This is the fixed housing of a small outer-rotor servo motor; 2,000 are needed a year. Levels run from the rear mounting face. The frame's four M2.5 screws, 8 mm deep, sit on a 20 mm square, and clamp a cover whose floor is 0.8 thick, with 3.7 holes there; its seam is at 3.2 and two M2 screws hold it at x = ±17. A 36 mm circuit board seats at 4.2, on M1.6 screws at (±14.7, ±5.8); its 8 mm wide socket opens at y = −18.3. A plug 10.6 wide, from y = 13.8 to radius 17.6, passes forward to the winding. The wound core, 18 bore with a flat 8.6 from the axis, sits from 12.6 to 27.6. Two 15 mm bearings have 16.5 × 0.8 flanges, seated at 11.6 and 27.6. The rotor's 38 bore starts at 11. Loads are 140 N sideways at 33, 0.35 N m, and 10.6 W of heat.

Heat has to reach the frame, so tube, floor and posts are one piece of 6061-T6, turned and milled from bar. The flanges stop the bearings from outside, which leaves one straight 14.99 mm bore, finished in one chucking. At the floor the side load bends the tube by 140 × 23.8 = 3.3 N m; with 19.2 over 16.8 mm there, that is 12 MPa.

The core bonds onto 17.94 mm, with a flat against turning and a small relief so that it seats on its shoulder. Four 5 mm posts rise through the board's level to shoulders at 0.8, where the screws clamp the cover. Their 3.6 mm noses stop 0.1 below the mounting face, so the cover is really clamped. Webs tie the posts to the wall. A lip of 37.2 mm reaches 0.5 into the rotor as a simple labyrinth. The side is cut flat, with a 10.8 mm opening for the socket.

The part in CadQuery (millimetres):

```python
"""Base. Fixed housing with the bearing tube and four mounting posts; z = 0 at the motor's rear face."""

from math import radians, sqrt, tan
import cadquery as cq

BODY_D = 39.6
COVER_T = 3.2
BAND_L = 7.3
BAND_END_AT = COVER_T + BAND_L
BODY_R = BODY_D / 2
EDGE, LEAD_IN = 0.1, 0.3  # broken edge at a seam; chamfer where a piece goes in
MOUNT_PITCH = 20
MOUNT_THREAD = 2.5
POST_D = 5
NOSE_D = 3.6
NOSE_CHAMFER = 0.2
NOSE_AT = 0.1  # the noses stay below the rear face, so that the frame's screws clamp the cover onto the posts' shoulders
COVER_SCREW_PITCH = 34
COVER_THREAD = 2
COVER_BOSS_D = 5.8
COVER_FLOOR = 0.8
FLAT_Y, FLAT_END_AT, FLAT_SLOPE, PORT_W = 18.4, 8.7, 30, 10.8
SHEETS = 75
SHEET_T = 0.2
STACK_AT = 12.6
STACK_L = SHEETS * SHEET_T
STACK_END_AT = STACK_AT + STACK_L
STATOR_BORE = 18
KEY_FLAT = 8.6
GLUE_LINE = 0.03
CAGE_T = 0.8
SPIGOT_AT = STACK_END_AT + CAGE_T
BEARING_D = 15
FLANGE_T = 0.8
REAR_FLANGE_AT, TUBE_END_AT = 11.6, SPIGOT_AT - FLANGE_T  # the faces that the flanges lie on
ROOM_D, SHELF_X, POCKET_R = 36.6, 12.8, 1.6
FLOOR_AT, FLOOR_END_AT = 7.8, 9.2
LIP_D, LIP_BORE, LIP_END_AT = 37.2, 35.6, 11.5
TUBE_D, TUBE_FLAT = STATOR_BORE - 2 * GLUE_LINE, KEY_FLAT - GLUE_LINE
STACK_SEAT_D, RELIEF_W, RELIEF_DEPTH = 19.2, 0.6, 0.15
ENTRY_D, BEARING_PRESS = 16.8, 0.01
SEAT_D = BEARING_D - BEARING_PRESS  # 15 N6
MOUNT_DRILLED, COVER_DRILLED, BOARD_DRILLED = 8.7, 8.3, 8.3  # levels at which the blind holes end
PLUG_W = 10.6
PLUG_Y = 13.8
PLUG_R = 17.6
PLUG_PLAY = 0.1
BOARD_T = 1
BOARD_SEAT_AT = COVER_T + BOARD_T
BOARD_SCREW_X = 14.7
BOARD_SCREW_Y = 5.8
BOARD_THREAD = 1.6
POSTS = [(sx * MOUNT_PITCH / 2, sy * MOUNT_PITCH / 2) for sx, sy in ((1, 1), (-1, 1), (-1, -1), (1, -1))]
COVER_SCREWS = [(sx * COVER_SCREW_PITCH / 2, 0) for sx in (1, -1)]
BOARD_SCREWS = [(sx * BOARD_SCREW_X, sy * BOARD_SCREW_Y) for sx, sy in ((1, 1), (-1, 1), (-1, -1), (1, -1))]


def round_corners(prism, radius):
    """Rounds the outward corners of an outline, as a cutter of that radius leaves a pocket."""
    return prism.faces("<Z").wires().toPending().offset2D(-radius).offset2D(radius)


def room(depth):
    """The room for the board, alike in base and cover: round, less the two screw bosses, and open at the flat."""
    bosses = cq.Workplane().pushPoints(COVER_SCREWS).circle(COVER_BOSS_D / 2).extrude(depth)
    port = cq.Workplane().moveTo(0, -BODY_D * 0.3).rect(PORT_W, BODY_D * 0.6).extrude(depth)
    prism = cq.Workplane().circle(ROOM_D / 2).extrude(depth).cut(bosses).union(port)
    return round_corners(prism, POCKET_R).extrude(depth, combine=False)


def pocket(depth):
    """The pocket under the board, between the two shelves and the webs that tie the posts to the wall."""
    between_shelves = cq.Workplane().rect(2 * SHELF_X, BODY_D).extrude(depth)
    webs = (
        cq.Workplane()
        .polarArray(MOUNT_PITCH / sqrt(2) + POST_D, 45, 360, 4)
        .slot2D(3 * POST_D, POST_D)
        .extrude(depth)
    )
    port = cq.Workplane().moveTo(0, -BODY_D * 0.3).rect(PORT_W, BODY_D * 0.6).extrude(depth)
    prism = cq.Workplane().circle(ROOM_D / 2).extrude(depth).intersect(between_shelves).cut(webs).union(port)
    return round_corners(prism, POCKET_R).extrude(depth, combine=False)


def plug(depth, play=0):
    """The stator's plug, or with play its window; the arc on one side keys it."""
    disc = cq.Workplane().circle(PLUG_R + play).extrude(depth)
    return (
        cq.Workplane()
        .moveTo(0, PLUG_Y - play + PLUG_R / 2)
        .rect(PLUG_W + 2 * play, PLUG_R)
        .extrude(depth)
        .intersect(disc)
        .edges("|Z")
        .fillet(POCKET_R - PLUG_PLAY + play)
    )


BASE_TUBE = [(TUBE_D / 2 - LEAD_IN, TUBE_END_AT), (TUBE_D / 2, TUBE_END_AT - LEAD_IN)]
BASE_RELIEF = [  # relief, so that the core seats on its shoulder
    (TUBE_D / 2, STACK_AT + RELIEF_W),
    (TUBE_D / 2 - RELIEF_DEPTH, STACK_AT + RELIEF_W),
    (TUBE_D / 2 - RELIEF_DEPTH, STACK_AT),
    (STACK_SEAT_D / 2, STACK_AT),
]
BASE_TROUGH = [  # trough for the coil ends and leads
    (STACK_SEAT_D / 2, FLOOR_END_AT),
    (LIP_BORE / 2, FLOOR_END_AT),
    (LIP_BORE / 2, LIP_END_AT),
]
BASE_BAND = [(LIP_D / 2 - LEAD_IN, LIP_END_AT), (LIP_D / 2, LIP_END_AT - LEAD_IN), (LIP_D / 2, BAND_END_AT), (BODY_R - EDGE, BAND_END_AT), (BODY_R, BAND_END_AT - EDGE)]
BASE_SEAM = [(BODY_R, COVER_T + EDGE), (BODY_R - EDGE, COVER_T)]
BASE_ENTRY = [(ENTRY_D / 2, COVER_T), (ENTRY_D / 2, REAR_FLANGE_AT)]
BASE_BORE = [(SEAT_D / 2 + LEAD_IN, REAR_FLANGE_AT), (SEAT_D / 2, REAR_FLANGE_AT + LEAD_IN), (SEAT_D / 2, TUBE_END_AT - LEAD_IN), (SEAT_D / 2 + LEAD_IN, TUBE_END_AT)]

base = (
    cq.Workplane("XZ")
    .polyline(BASE_TUBE + BASE_RELIEF + BASE_TROUGH + BASE_BAND + BASE_SEAM + BASE_ENTRY + BASE_BORE)
    .close()
    .revolve(360, (0, 0, 0), (0, 1, 0))
)

# drive flat for the core
drive_flat = (
    cq.Workplane()
    .box(TUBE_D, 1, TUBE_END_AT, centered=(True, False, False))
    .translate((0, -TUBE_FLAT - 1, STACK_AT))
)
base = base.cut(drive_flat).cut(room(BOARD_SEAT_AT)).cut(pocket(FLOOR_AT))

# the flat at the sockets runs out on a slope
socket_flat = (
    cq.Workplane("YZ")
    .polyline([(-FLAT_Y, 0), (-FLAT_Y, FLAT_END_AT), (-FLAT_Y - 2, FLAT_END_AT + 2 * tan(radians(FLAT_SLOPE))), (-FLAT_Y - 2, 0)])
    .close()
    .extrude(BODY_R, both=True)
)
base = base.cut(socket_flat)

for diameter, level in ((NOSE_D, NOSE_AT), (POST_D, COVER_FLOOR)):
    base = base.union(
        cq.Workplane(origin=(0, 0, level)).pushPoints(POSTS).circle(diameter / 2).extrude(BOARD_SEAT_AT - level)
    )
base = base.faces("<Z").edges().chamfer(NOSE_CHAMFER)

for points, thread, drilled in (
    (POSTS, MOUNT_THREAD, MOUNT_DRILLED),
    (COVER_SCREWS, COVER_THREAD, COVER_DRILLED),
    (BOARD_SCREWS, BOARD_THREAD, BOARD_DRILLED),
):
    base = base.cut(cq.Workplane().pushPoints(points).circle(thread / 2).extrude(drilled))

result = base.cut(plug(FLOOR_END_AT, PLUG_PLAY))
```
